Needed: 60 a year of a stiffener inside the cross girder of a 30 t cart.

The girder has two upright webs, each 16 mm thick, with 178 mm between their inner faces. The deck closes it above and a flange below, 320 mm apart. Outside the rear web, two upright plates 25 mm thick reach back to the pivot of the rear wheels. One stiffener stands in line with each.

- Each rear plate brings up to 98 kN upward, acting 498 mm behind the middle of the rear web.
- The stiffener has to carry this into both webs, not leave the rear web to bend.
- Long seams run in the girder's inner corners, and must not be interrupted.
- The load comes and goes whenever the cart is loaded and unloaded.

The rear plate acts as a lever on the girder, so the stiffener works as a shear panel between the webs. If it took the whole moment alone, the force would be 98 kN x 498 / 194 = 252 kN. Over 25 mm of thickness and 280 mm of straight edge that is 36 MPa in shear.

Bending weighs more. The flange goes on last, so the stiffener's lower edge stays unwelded, and the edge at the rear web has to pass the moment on: 98 kN x 498 mm = 48.8 kN m, over 25 x 280² / 6 = 327 000 mm³, is 149 MPa at the ends of that edge. Deck and flange take a share, which I do not count on. S355 bears this, but plain fillet welds would not bear it for long under repeated load. Both upright edges must therefore be bevelled and welded through their full thickness. At 71 MPa for 2 million cycles, a usual value for such a joint, that gives 2 million x (71 / 149)³ = 216 000 loadings, before any safety factor.

Thinner plate would raise the 149 MPa in proportion. I choose 25 mm because the rear plate is 25 mm: faces and welds then line up on both sides of the 16 mm web, and the load passes straight through.

The piece is a flat rectangle of S355, 178 x 320 mm, cut by laser. The program draws its upright edges square; the bevels for the welds are missing there, and must be ground on from both faces after cutting. All four corners are cut off by 20 mm, so that the girder's long seams run past them unbroken.

CAD program (CadQuery, mm):

```python
"""Girder rib."""

import cadquery as cq

MEDIUM = 16
HEAVY = 25
BEAM_H = 320
BEAM_END = 1660
SNIPE = 20  # corners cut off a rib, to pass the seams
CROSS_PITCH = 470
CROSS_YS = [-1840 + k * CROSS_PITCH for k in range(7)]
GIRDER_Y = CROSS_YS[-1] + CROSS_PITCH


def sniped(width, height, thick):
    return (
        cq.Workplane("XY", origin=(0, -height / 2, 0))
        .box(width, height, thick)
        .edges("|Z")
        .chamfer(SNIPE)
    )


rib = sniped(BEAM_END - GIRDER_Y - 2 * MEDIUM, BEAM_H, HEAVY)

result = rib
```
